Inside each steering head of a small robot, two 6804 bearings (20 x 32 x 7 mm) share one 32 mm bore. This part keeps their outer rings 10 mm apart. The bore has a shoulder at the top, open to 28 mm, but nothing below the lower bearing.

Take the part's lower face as datum. An M3 set screw comes radially through the housing wall 7.5 mm up and presses on the part. That grip must hold the steering fork, about 16 N, when the robot is lifted. On the floor the wheel pushes up with 65 N, more over bumps.

A loose collar between the inner rings, 27.6 mm across at its widest, must be kept roughly central until the spindle is pushed through, and must then turn freely. Six a year.

The two end faces do the main work, so they must be flat and parallel. The ring is turned from 6061-T6 bar and faced in a second set-up, 10 mm long.

Outside it measures 31.8 mm. That slides into the 32 mm bore by hand, with 0.1 mm to spare all round. The outer edges have 0.3 mm chamfers, so that it enters the bore easily.

The bore is 28 mm, the same as the housing's shoulder. It leaves 0.2 mm all round the 27.6 mm collar: close enough to centre it for the spindle. But the ring can lie 0.1 mm off centre in the housing, and then only 0.1 mm is left on one side.

This leaves a wall of 1.9 mm. Inside the chamfers the end area is about 149 mm², so 65 N is under 0.5 MPa and aluminium is ample.

Against the set screw a plain wall is too weak. Squeezed across, a plain ring gives about 0.13 mm per 100 N, so it meets the collar at some 80 N, and an M3 set screw tightened by hand presses with several hundred. The steering would rub or jam. So the ring has a groove round its outside, 3.6 mm wide and 1 mm deep, centred 7.5 mm up. That gives the screw 0.3 mm on either side, since the upper bearing alone may be 0.12 mm under its 7 mm and let the ring sit higher. The screw is run in lightly to the groove's floor, backed off half a turn and left there with thread lock, so that its tip holds the fork without pressing on the ring. Half a turn is 0.25 mm, more than the ring's 0.2 mm of play across the bore, and it leaves the tip about 0.75 mm inside the groove. When the robot is lifted, the fork can sink some 0.4 mm before it hangs on the screw. The 0.9 mm of wall inside the groove carries the 65 N at about 0.8 MPa.

The ring goes in with its groove toward the housing's shoulder. The other way up, the screw meets the full wall and stops 1 mm sooner.

The part in CadQuery (millimetres):

```python
"""Race spacer."""

import cadquery as cq

B6804 = (20, 32, 7, 23.8)
HOUSING_BOTTOM = 157
HOUSING_TOP = 183
HOUSING_LIP = 2
HOUSING_LIP_D = 28
UPPER_RACE_Z = HOUSING_TOP - HOUSING_LIP - B6804[2]
RACE_SPACER_L = UPPER_RACE_Z - HOUSING_BOTTOM - B6804[2]
RACE_SPACER_D = B6804[1] - 0.2
RACE_SET_Z = 171.5
RACE_GROOVE = (3.6, 1)  # the groove for the set screw's tip, wide and deep
RACE_GROOVE_Z = RACE_SET_Z - HOUSING_BOTTOM - B6804[2]  # its middle, above the ring's lower face

groove = (
    cq.Workplane("XY", origin=(0, 0, RACE_GROOVE_Z - RACE_GROOVE[0] / 2))
    .circle(RACE_SPACER_D / 2 + 1)
    .circle(RACE_SPACER_D / 2 - RACE_GROOVE[1])
    .extrude(RACE_GROOVE[0])
)

result = (
    cq.Workplane("XY")
    .circle(RACE_SPACER_D / 2)
    .extrude(RACE_SPACER_L)
    .faces("<Z or >Z")
    .edges()
    .chamfer(0.3)
    .faces(">Z")
    .workplane()
    .hole(HOUSING_LIP_D)
    .cut(groove)
)
```
